Please design the foot that a 43 kg vacuum pump stands on. A pump has two, parallel, with centre lines 40 mm either side of the pump's middle. The customer's frame brings two M8 screws up into each, 80 mm apart and centred on the foot's length.

The foot is fixed under the pump's floor, a 4.76 mm plate of 304L with vacuum behind it, which must not be pierced. The floor's underside has to sit 10 mm above the frame, because other parts slide in beneath it. There is room for a foot 120 mm long and 50 mm wide. Allow for the whole weight, 420 N, on one foot when the pump is tipped. It sees bakes at 450 °C, in air. Yearly need: 1,000.

The 10 mm height is set, and it gives an M8 thread 1.25 diameters of engagement, ample for 420 N. So a plain bar will do: 20 x 10 mm 304L, sawn to 104 mm, then drilled and tapped. It welds to the floor plate with ordinary fillets and grows with it in a bake.

The 20 mm width leaves 6 mm of metal each side of the thread, and the length leaves 8 mm beyond each hole. Both holes are tapped right through, which is quicker than a blind thread in so thin a bar.

The price is that a screw that is too long would press on the vacuum floor. Engagement must stay under 10 mm, and the mounting instructions have to say so.

The part in CadQuery (millimetres):

```python
"""Body foot."""

import cadquery as cq

M8_D = 8
FOOT_W = 20
FOOT_L = 104
FOOT_H = 10
MOUNT_PITCH = 80

foot = (
    cq.Workplane("XY")
    .box(FOOT_W, FOOT_L, FOOT_H, centered=(True, True, False))
    .faces(">Z")
    .workplane(origin=(0, 0, FOOT_H))
    .pushPoints([(0, -MOUNT_PITCH / 2), (0, MOUNT_PITCH / 2)])
    .hole(M8_D)
)

result = foot
```
